An encoder with its own bearings rides on a motor's shaft, and something must stop its body turning without loading those bearings: at 0.025 mm of run-out the side force should stay under 10 N. Seen along the shaft, the encoder offers two M2 threads at (±11.3, 0) mm, on pads 4 mm wide, and the motor two M2 threads at (0, ±20.9) on a ring face 46 mm across and 37.4 mm inside. From 3.2 to 13.2 mm either side of the middle, measured along x, this face is sunk by 0.6 mm, so that a spring lying over it can move. The body must be adjustable by 3 degrees each way about the shaft, which is 8 mm thick here, and everything has to fit inside the 46 mm circle. Expect 10,000 a year.

The mount must be soft sideways and stiff in rotation, which a flat cross spring gives. It is stamped from 0.3 mm stainless spring strip, 301.

A ring 36.6 mm across floats between the two parts. Thin arms along x join it to the motor's feet and bend when the encoder moves along y; arms along y carry the encoder and bend for movement along x. Turning would pull the arms lengthwise, where they are stiff.

All arms are 0.6 mm wide. Four of them, each about 6.2 mm long, give 4 x 12 x 190 GPa x 0.0054 mm⁴ / (6.2 mm)³, about 200 N/mm, so 0.025 mm costs about 5 N.

The feet have arc slots, 2.2 mm wide, that allow the 3 degrees each way. The feet reach 22.8 mm from the centre, inside the 46 mm circle. The opening in the middle, 17 mm high, clears the shaft.

The part in build123d (millimetres):

```python
"""Encoder mount. A flat cross spring. Thin arms along x carry its ring and thin arms along y the encoder: it gives to run-out and end float, not to turning."""

from build123d import *

def corners(x, y):
    return [(x, y), (-x, y), (-x, -y), (x, -y)]


CLEAR = {2: 2.2, 2.5: 2.9, 3: 3.4}
LEAF_T = 0.3
LEAF_ID = 28.4
LEAF_OD = 36.6
LEAF_PAD = 3.8
LEAF_R = 0.3
FOOT_R = 20.9
LEAF_SCREW_R = 11.3
TRIM = 3
LEAF_SCREWS = [(LEAF_SCREW_R, 0), (-LEAF_SCREW_R, 0)]
ARM_W, ARM_Y, INNER_ARM_L = 0.6, 19.4, 17
LEAF_EAR = [(9.2, 14), (13, 11.5), (10.4, ARM_Y + ARM_W / 2), (9.2, ARM_Y + ARM_W / 2)]


def plan(points):
    with BuildSketch() as s:
        with BuildLine():
            Polyline(*points, close=True)
        make_face()
    return s.sketch


slots = [CenterArc((0, 0), FOOT_R, angle - TRIM, 2 * TRIM) for angle in (90, 270)]
ears = [plan([(sx * x, sy * y) for x, y in LEAF_EAR][::sx * sy]) for sx, sy in corners(1, 1)]
with BuildSketch() as opening:
    Circle(LEAF_ID / 2)
    Rectangle(LEAF_OD, INNER_ARM_L, mode=Mode.INTERSECT)
with BuildPart() as p:
    with BuildSketch() as s:
        Circle(LEAF_OD / 2)
        add(opening.sketch, mode=Mode.SUBTRACT)
        add(ears)
        with GridLocations(0, 2 * ARM_Y, 1, 2):
            Rectangle(2 * LEAF_EAR[0][0], ARM_W)
        with Locations(*LEAF_SCREWS):
            Rectangle(ARM_W, INNER_ARM_L + 1)
            Circle(LEAF_PAD / 2)
        for arc in slots:
            SlotArc(arc, LEAF_PAD)
        fillet([v for v in s.vertices() if abs(v.X) > LEAF_PAD / 2 + 0.3 and 1 < abs(v.Y) < FOOT_R - 0.5], LEAF_R)
        for arc in slots:
            SlotArc(arc, CLEAR[2], mode=Mode.SUBTRACT)
        with Locations(*LEAF_SCREWS):
            Circle(CLEAR[2] / 2, mode=Mode.SUBTRACT)
    extrude(amount=LEAF_T)

result = p.part
```
